Each digit of a prosthetic hand is driven by a small steel worm, and this bearing guides the worm's motor end and takes its thrust in that direction. Five go into a hand, so 500 a year.

From the middle of the worm, the aluminium bracket's wall runs from 4.1 to 6.8 mm, with a 4 mm hole. The worm's journal is 2.46 mm across. Its shoulder, 4.5 mm across, faces the wall at 3.45 mm. A gear on the same shaft begins at 7 mm. On the worm's side the bracket is bored 7.5 mm wide.

The worm turns at up to 375 rpm. At the digit's peak torque it pushes with about 160 N along its axis, and with about half as much sideways on this bearing.

With only 0.65 mm between worm and wall there is no room for a ball thrust bearing, so a flanged plain bush does both jobs. It is turned from phosphor bronze, which runs well on a hardened journal, and reamed to 2.5 mm.

The flange is 0.6 mm thick and leaves 0.05 mm to the worm's shoulder. At 5 mm across it covers the whole shoulder. The thrust bears on a ring from 2.5 to 4.5 mm, about 11 mm², so 160 N makes some 15 MPa. Sideways, some 80 N on a bore 2.5 mm wide and 3.3 mm long makes about 10 MPa.

The spigot is 4.03 mm across for a press fit in the 4 mm hole. It is 2.7 mm long, level with the far side of the wall, and so stays 0.2 mm clear of the gear. The thrust pushes the flange against the wall, so the press fit only has to keep the bush from turning.

CAD program (build123d, mm):

```python
"""Worm bush.

z = 0 is the wall's face on the worm's side, and z points away from the worm.
BUSH_Z0 and BUSH_Z1 are the wall's two faces, measured from the middle of the worm.
"""

import math
from build123d import *

BUSH_Z0 = 4.1
BUSH_Z1 = 6.8


def broken(points):
    """The corners of an outline; a third number chamfers that corner."""
    out = []
    for before, p, after in zip([points[-1], *points], points, [*points[1:], points[0]]):
        for q in (before, after) if len(p) > 2 else (None,):
            share = p[2] / math.dist(p[:2], q[:2]) if q else 0
            out.append((p[0] + (q[0] - p[0]) * share, p[1] + (q[1] - p[1]) * share) if q else p)
    return out


def outline(points, mode=Mode.ADD):
    corners = broken(points)
    clockwise = sum(a[0] * b[1] - a[1] * b[0] for a, b in zip(corners, corners[1:] + corners[:1])) < 0
    Polygon(*(corners[::-1] if clockwise else corners), align=None, mode=mode)


def turned(points, mode=Mode.ADD):
    """Revolves an outline of (radius, z) about z."""
    with BuildSketch(Plane.XZ) as profile:
        outline(points)
    revolve(profile.sketch, Axis.Z, mode=mode)


WORM_BUSH_PROFILE = [(1.25, -0.6), (2.5, -0.6), (2.5, 0), (2.015, 0), (2.015, BUSH_Z1 - BUSH_Z0, 0.3), (1.25, BUSH_Z1 - BUSH_Z0)]

with BuildPart() as bush:
    turned(WORM_BUSH_PROFILE)

result = bush.part
```
